Inside the hollow shaft of a milling spindle, a stack of disc springs pulls the tool's drawbar back, and one part must carry the front end of that stack and also steady the drawbar against whirling at up to 42,000 rpm. From a shoulder where the shaft's bore widens from 11 to 20.6 mm, the first disc (20 mm outside, 10.2 mm inside, bearing on its outer edge with up to 3.04 kN) lies 12 mm to the rear; the 10.15 mm steel drawbar with its 3 mm bore is otherwise guided only 121 mm ahead of the shoulder and 131.5 mm behind it, and slides up to 6 mm. The part goes in from the rear after the rotor has been shrunk round the shaft, which closes the 20.6 mm bore by about 0.015 mm; yearly need, 300.

Left free over 252 mm between hinged ends, the drawbar would whirl at about (π / 2L²)√(EI/m) = 1.57 / 0.252² × 13.6 = 340 Hz, well below the shaft's 700 Hz. A support near the middle halves the span and raises that about fourfold. The spring seat is in the right place, so it becomes a 12 mm long bush.

Its bore is 10.19 mm, 0.04 mm over the drawbar, so the bar slides but stays centred. The outside is 20.57 mm. Of its 0.03 mm play about half remains once the rotor has squeezed the shaft, and the seat still slides in.

The rear outer edge has only a 0.1 mm chamfer. With 0.4 mm the flat face would end at 19.77 mm, inside the edge of the 20 mm disc that presses there. The front edge can have 0.4 mm, and about 210 mm² still rests on the shoulder: 3,040 / 210 = 14 MPa.

Disc edges and the sliding bar both wear the surface, so it is turned from 16MnCr5, case-hardened and ground.

CAD program (FreeCAD, mm):

```python
"""Spring seat."""

import FreeCAD as App
import Part
from FreeCAD import Vector

EDGE = 0.4  # chamfer on turned edges
RUN = 0.04

BAR_D = 10.15
SPRING_ROOM, SPRING_SEAT_L = 20.6, 12  # the seat of the disc springs also guides the drawbar at its middle, against whirling
SPRING_SEAT_FIT = 0.03  # the rotor's shrink fit and band close the shaft's bore by about half of this
TOP_EDGE = 0.1

outer = (SPRING_ROOM - SPRING_SEAT_FIT) / 2
bore = (BAR_D + RUN) / 2

# (radius, z) up the bore and down the outside
points = [
    (bore + EDGE, 0),
    (bore, EDGE),
    (bore, SPRING_SEAT_L - EDGE),
    (bore + EDGE, SPRING_SEAT_L),
    (outer - TOP_EDGE, SPRING_SEAT_L),
    (outer, SPRING_SEAT_L - TOP_EDGE),
    (outer, EDGE),
    (outer - EDGE, 0),
]
half_section = Part.Face(Part.makePolygon([Vector(r, 0, z) for r, z in points + points[:1]]))

result = half_section.revolve(Vector(0, 0, 0), Vector(0, 0, 1), 360)
Part.show(result)
```
